- Outboard half of the fairing on the rear of a drone's right boom. It comes off for service. 60 a year.
- Datum: the axis of the boom's 25 mm square aluminium tube; x from the aircraft's nose. The boom is rolled 8 degrees about this axis, outboard side down; z and the upright plane below go with it.
- It fits between fixed ends at x = 1,002 (half width 24, z = -38 to 28) and x = 1,655 (half width 24, z about -31 to 26), flush with both. An inboard half meets it on the upright middle plane.
- A lift motor, 72 mm across, hangs at x = 1,283 from z = -17.5 to -58.5, and its outside turns.
- Its controller lies under the tube from x = 1,413 to 1,497, down to z = -29.5, and needs cooling air.
- Posts tapped M3 end at x = 1,015, 1,176 and 1,620, z = -4, -7 and -2, 22 to 24 mm from the axis.
- Four plywood formers, 3 mm thick, locate it on the tube. Their front faces are at x = 1,002, 1,150, 1,545 and 1,652, and they close the section below z = -22.5.
- Rain must drain.

The fairing carries only air loads, and it must be light and cheap to mould. I form it from polycarbonate with a wall of 1.4 mm. Splitting the boom on its upright middle plane lets each half draw sideways from a hollow mould.

The outline starts and ends flush with its neighbours. Round the motor it swells to 47 mm of half width, and a skirt runs down to z = -53, where it is round with a radius of 40 mm. That leaves about 2 mm round the turning bell. The skirt is open below, so the motor breathes, and water falls out of the bay between the formers at x = 1,150 and 1,545. The bays ahead of it and behind it don't open into the skirt, and would keep the rain that seeps in through the seam. So the belly has three 6 mm holes, at x = 1,145, 1,553 and 1,647. They lie 7 mm outboard of the middle plane, where the boom's roll makes the belly lowest; the rear bay takes two, because its belly is highest in the middle. Behind the motor the belly stays deep, to about z = -43, and clears the controller.

A 12 mm round vent at x = 1,414 lies just above the level of the controller, at its front end.

A round 3.4 mm hole and two slots of the same width meet the posts. Three M3 screws then free the shell, without touching the motor. The painted outside keeps sunlight off the plastic.

The shell must be free to grow when it warms. Polycarbonate grows by about 65 millionths per kelvin and the aluminium tube by 23, so over 653 mm and 40 K the shell outgrows the tube by 1.1 mm. With a gap of 0.15 mm at each end and three round holes it would jam. So only the hole at x = 1,176 is round, and keeps the skirt in its place round the motor; those at x = 1,015 and 1,620 are slots, 5.4 mm long in x. From the round hole the shell grows 0.3 mm forward and 0.8 mm aft, and the hole's play can add 0.2 mm, so I leave a gap of 0.7 mm in front and 1.5 mm behind. After 40 K of cooling the rear end still laps its former by 0.5 mm.

The screws in the slots are turned only until their heads touch, so that the shell can slide, and a locking patch on the thread holds them there. The inboard half grows alike, and I ask its designer for the same gaps and slots.

The model, in CadQuery:

```python
"""Right outer shell."""

import math
import cadquery as cq

BOND = 0.09  # half the gap between the two halves
END_GAPS = (0.7, 1.5)  # in front and behind: the shell grows more than the tube
SKIRT_DRAFT = 0.15  # slope of a mould's wall beyond the trim line
CLEAR = 3.4  # clearance holes
BOOM_WALL = 1.4
BOOM_LEAN = 0.04
MOTOR_X, SKIRT_R, SKIRT_TOP, SKIRT_END, SKIRT_FLARE = 1283, 40, -20, -53, 0.6
STUB_REAR = 1002
CONE_X = 1655
VENT_X = 1414
VENT_Z = -3
BOOM = [  # x, bottom, top, half width, fullness
    (82, -30, -24, 3, 2), (85, -35, -19, 8, 2), (93, -41, -13, 15, 2), (118, -48, -1, 31, 2.1), (165, -51, 12, 44, 2.3),
    (210, -50, 19, 38, 2.6), (260, -50, 21, 28, 3), (320, -50, 23, 26, 3.4), (375, -43, 26, 25, 3.5), (440, -31, 28, 24, 3.5),
    (520, -30, 31, 24, 3.5), (630, -33, 31, 24, 3.5), (820, -35, 31, 24, 3.5), (1000, -38, 28, 24, 3.5), (1120, -42, 26, 25, 3.5),
    (1195, -45, 26, 26, 3.4), (1243, -47, 29, 39, 3.1), (1283, -47, 33, 47, 3), (1323, -46, 30, 39, 3.1), (1375, -43, 27, 26, 3.4),
    (1450, -41, 27, 25, 3.5), (1540, -31, 27, 24, 3.3), (1600, -28, 27, 24, 3), (1680, -33, 26, 24, 2.7), (1780, -38, 26, 24, 2.4),
    (1880, -35, 27, 24, 2.2), (1928, -31, 27, 23, 2.1), (1950, -23, 19, 16, 2), (1959, -13, 9, 9, 2), (1962, -5, 1, 3, 2)]
SHELL_POSTS = [(1015, -4), (1176, -7), (1620, -2)]
HOLD_X, SLOT = 1176, 5.4  # the post with a round hole, and the length of the slots at the others
DRAIN_X, DRAIN_Y, DRAIN_D = (1145, 1553, 1647), 7, 6  # at the lowest places of the two closed bays
FAR = 2500


def running(lengths):
    """The running total of the lengths, from 0."""
    run = [0]
    for length in lengths:
        run.append(run[-1] + length)
    return run


def spot(run, s):
    """The index of the last running total that is not beyond s."""
    return sum(r <= s for r in run) - 1


def eased(rows, step):
    """Rows at even steps, on curves that pass through the given ones and never overshoot them."""
    steps = [math.hypot(b[0] - a[0], max(abs(v - u) for u, v in zip(a[1:], b[1:]))) for a, b in zip(rows, rows[1:])]
    rates = [[(v - u) / h for u, v in zip(a, b)] for a, b, h in zip(rows, rows[1:], steps)]
    slopes = [rates[0], *([2 * p * q / (p + q) if p * q > 0 else 0 for p, q in zip(a, b)] for a, b in zip(rates, rates[1:])), rates[-1]]
    run, count, out = running(steps), round(sum(steps) / step), []
    for i in range(count + 1):
        s = run[-1] * i / count
        k = min(spot(run, s), len(steps) - 1)
        t, h = (s - run[k]) / steps[k], steps[k]
        out.append([(1 + 2 * t) * (1 - t) ** 2 * a + t * (1 - t) ** 2 * h * p + t * t * (3 - 2 * t) * b + t * t * (t - 1) * h * q
                    for a, b, p, q in zip(rows[k], rows[k + 1], slopes[k], slopes[k + 1])])
    return out


def arch(x, y0, y1, base, crown, n, lean, count=12):
    """Half a section at x, from y0 over the crown to y1. n: 2 an ellipse, 4 nearly square; its sides lean in from the base."""
    middle, half, fine = (y0 + y1) / 2, (y1 - y0) / 2, []
    lean = min(lean * abs(crown - base), 0.4 * half)
    for k in range(401):
        t = math.pi * k / 400
        r = math.sin(t) ** (2 / n) if 0 < k < 400 else 0
        fine.append(complex(middle - (half - lean * r) * math.copysign(abs(math.cos(t)) ** (2 / n), math.cos(t)), base + (crown - base) * r))
    run = running(abs(b - a) for a, b in zip(fine, fine[1:]))
    spots = [(spot(run, s), s) for s in (run[-1] * k / count for k in range(1, count))]
    even = [fine[0], *(fine[i] + (fine[i + 1] - fine[i]) * (s - run[i]) / (run[i + 1] - run[i]) for i, s in spots), fine[-1]]
    return [cq.Vector(x, p.real, p.imag) for p in even]


def inset(grid, depth):
    """The grid moved inward by depth. Its first and last sections stay flat."""
    def way(line, k):
        if k == 0:
            return line[1] * 4 - line[0] * 3 - line[2]
        if k == len(line) - 1:
            return line[k] * 3 - line[k - 1] * 4 + line[k - 2]
        return line[k + 1] - line[k - 1]

    normals = [[way(row, j).cross(way([r[j] for r in grid], i)).normalized() for j in range(len(row))] for i, row in enumerate(grid)]
    row, j = grid[len(grid) // 2], len(grid[0]) // 2
    sign = math.copysign(depth, normals[len(grid) // 2][j].dot((row[0] + row[-1]) * 0.5 - row[j]))
    out = [[p + n * sign for p, n in zip(row, ways)] for row, ways in zip(grid, normals)]
    for i in (0, -1):
        across = (grid[i][j] - grid[i][0]).cross(grid[i][-1] - grid[i][0]).normalized()
        out[i] = [p + across * (out[i][j] - p).dot(across) for p in out[i]]
    return out


def curve(points):
    return cq.Edge.makeSpline(points, parameters=list(range(len(points))))


def half_body(grid, floor):
    """The solid under a grid of half sections, with a drafted skirt that runs on to z = floor."""
    wires = []
    for row in grid:
        span = row[-1] - row[0]
        out = cq.Vector(span.x, span.y, 0).normalized() * SKIRT_DRAFT
        feet = [cq.Vector(p.x, p.y, floor) + out * (way * abs(floor - p.z)) for p, way in ((row[-1], 1), (row[0], -1))]
        wires.append(cq.Wire.assembleEdges([
            curve(row),
            cq.Edge.makeLine(row[-1], feet[0]),
            cq.Edge.makeLine(feet[0], feet[1]),
            cq.Edge.makeLine(feet[1], row[0]),
        ]))
    return cq.Workplane(obj=cq.Solid.makeLoft(wires, len(grid) == 2))


def boom_rows():
    rows = eased(BOOM, 5)
    return [r for k, r in enumerate(rows) if min(k, len(rows) - 1 - k) in (0, 1, 2, 4, 7, 11) or 11 < k < len(rows) - 15 and k % 4 == 3]


def boom_grid(x0, x1):
    return [arch(x, z0, z1, 0, w, n, BOOM_LEAN) for x, z0, z1, w, n in boom_rows() if x0 - 42 < x < x1 + 42]


def boom_half(x0, x1, depth=0, floor=-20):
    """The left half of a boom from x0 to x1, with the skirt round its motor."""
    levels = [(z, SKIRT_R + SKIRT_FLARE * (z - SKIRT_END) - depth * math.hypot(1, SKIRT_FLARE)) for z in (SKIRT_TOP - depth, SKIRT_END - 12 - depth)]
    skirt = [arch(-z, -length, length, 0, SKIRT_R - depth, 2, BOOM_LEAN) for z, length in levels]
    grid = inset(boom_grid(x0, x1), depth) if depth else boom_grid(x0, x1)
    motor_skirt = (
        half_body(skirt, floor - 1 - 2 * depth)
        .rotate((0, 0, 0), (0, 0, 1), -90)
        .translate((MOTOR_X, 0, 0))
    )
    # turns a half body with its crown along z into the left half of a boom
    return half_body(grid, floor - 2 * depth).union(motor_skirt).rotate((0, 0, 0), (1, 0, 0), 90)


REAR_SHELL = (STUB_REAR + END_GAPS[0], CONE_X - END_GAPS[1])


def vent():
    """The rear controller's vent: one round hole outboard."""
    return cq.Workplane("XZ").center(VENT_X, VENT_Z).circle(6).extrude(50)


def screw_holes():
    """The holes over the posts: a round one that holds the shell, and slots in which it slides as it grows."""
    hold = [p for p in SHELL_POSTS if p[0] == HOLD_X]
    slide = [p for p in SHELL_POSTS if p[0] != HOLD_X]
    return (
        cq.Workplane("XZ")
        .pushPoints(hold).circle(CLEAR / 2).extrude(50)
        .pushPoints(slide).slot2D(SLOT, CLEAR).extrude(50)
    )


def left_shell(span):
    limits = (
        cq.Workplane("XY")
        .box(span[1] - span[0], FAR - BOND, FAR - SKIRT_END, centered=False)
        .translate((span[0], -FAR, SKIRT_END))
    )
    return (
        boom_half(*span)
        .intersect(limits)
        .cut(boom_half(*span, BOOM_WALL))
        .cut(screw_holes())
    )


# the boom's roll makes the outboard half the lower one
drains = (
    cq.Workplane("XY", origin=(0, 0, -60))
    .pushPoints([(x, -DRAIN_Y) for x in DRAIN_X])
    .circle(DRAIN_D / 2)
    .extrude(40)
)

result = left_shell(REAR_SHELL).cut(vent()).cut(drains).mirror("XZ")
```
